- Carries one driven wheel of a small toy robot and turns it from a worm wheel. Two per robot, 400,000 a year.
- All places are measured outward from the end wall of the inner bearing.
- Inner bearing: 1.65 mm bore, 0 to 1.6 mm.
- Worm wheel: 1.485 mm bore, nylon, occupies 2.3 to 6.45 mm. It must stop exactly at 6.45.
- Outer bearing: 2.35 mm bore, 6.6 to 8.1 mm.
- Road wheel: 1.485 mm bore, ABS, occupies 8.5 to 14.1 mm. It must stop exactly at 8.5.
- Both bearings are greased plastic slots, open from above during assembly. The two wheels are pushed on from opposite ends beforehand.
- Load at the tyre's middle, 11.3 mm out: 12.5 N upward and 9 N fore and aft. Speed about 115 rpm.

Two wheels have to stop at exact places, from opposite ends, with a bearing between them. A collar does all three jobs: 2.2 mm in diameter and 2.05 mm long, it runs in the outer bearing, and each wheel is pressed up to one of its shoulders.

The shanks are 1.5 mm, 6.35 mm long on both sides. Because the ends match, the axle cannot be assembled the wrong way round. Both ends have a 0.2 mm chamfer to start the press fits.

The two loads combine to 15.4 N, about 4 mm outside the outer bearing's middle, or 61 N·mm. If the 1.3 mm core inside a shank's knurl took all of that, it would see 61 / 0.216 = 282 MPa, which is easy for 23MnB4 bolt steel, hardened and tempered to yield at 640 MPa or more.

Turning would waste nearly half of a 2.2 mm bar. Heading upsets the collar from 1.5 mm wire in seconds. The steel, soft enough to head, is hardened and tempered after the shanks are knurled at the pressed seats.

Smooth shanks would have only 0.015 mm of press in plastic. So each has a straight knurl of 14 grooves, 1.3 mm at the root and rolled up to 1.7 mm, alike on both sides. It starts 0.2 mm off the shoulder, within the chamfer of the wheel's bore, so that the rolling dies clear the collar, and it ends 4 mm from the shoulder. Knurled along the road wheel's whole 5.6 mm, a shank turned inward would reach 0.75 mm into the inner bearing and jam in its 1.65 mm bore; the short knurl stays 0.85 mm clear of it.

CAD program (FreeCAD, mm):

```python
"""Half axle. Z runs outward from its inner end, which lies 0.1 mm outward of the inner bearing's end wall; WHEEL_X, AXLE_X and COLLAR_X count from the robot's middle, 7.3 mm inward of that wall."""

import FreeCAD as App
import Part
from FreeCAD import Vector

WHEEL_X = 15.8
AXLE_D = 1.5
AXLE_X = 7.4
COLLAR_D, COLLAR_X = 2.2, 13.75  # the half axle's outer journal; worm wheel and hub are pressed up to its two shoulders
AXLE_END, COLLAR_L = COLLAR_X - AXLE_X, WHEEL_X - COLLAR_X  # both ends are alike, so the axle goes in either way round
PIN_CHAMFER = 0.2
KNURL_D, KNURL_ROOT_D, KNURL_GROOVES = 1.7, 1.3, 14  # rolled into the 1.5 mm shanks, to grip in the wheels
KNURL_GAP, KNURL_END = 0.2, 4  # from the shoulder: the dies clear the collar, and a shank turned inward clears the inner bearing


def collared_pin(before, collar_d, collar_l, after=0):
    """Radius and height round a pin's half section: a pointed shank, a collar, and a second shank if there is one."""
    radius, top = AXLE_D / 2, before + collar_l + after
    second = [(radius, top - after), (radius, top - PIN_CHAMFER), (radius - PIN_CHAMFER, top)] if after else []
    return [(0, 0), (radius - PIN_CHAMFER, 0), (radius, PIN_CHAMFER), (radius, before), (collar_d / 2, before), (collar_d / 2, top - after), *second, (0, top)]


AXLE_SECTION = collared_pin(AXLE_END, COLLAR_D, COLLAR_L, AXLE_END)

points = [Vector(r, 0, z) for r, z in AXLE_SECTION]
pin = Part.Face(Part.makePolygon(points + points[:1])).revolve(Vector(0, 0, 0), Vector(0, 0, 1), 360)

root, mouth = KNURL_ROOT_D / 2, KNURL_D / 2 + 0.05
length = KNURL_END - KNURL_GAP
for start in (AXLE_END - KNURL_END, AXLE_END + COLLAR_L + KNURL_GAP):  # a knurl on each shank, with 90 degree grooves
    pin = pin.fuse(Part.makeCylinder(KNURL_D / 2, length, Vector(0, 0, start))).removeSplitter()
    corners = [Vector(root, 0, start), Vector(mouth, root - mouth, start), Vector(mouth, mouth - root, start)]
    groove = Part.Face(Part.makePolygon(corners + corners[:1])).extrude(Vector(0, 0, length))
    pin = pin.cut([groove.rotated(Vector(0, 0, 0), Vector(0, 0, 1), i * 360 / KNURL_GROOVES) for i in range(KNURL_GROOVES)])

result = pin
Part.show(result)
```
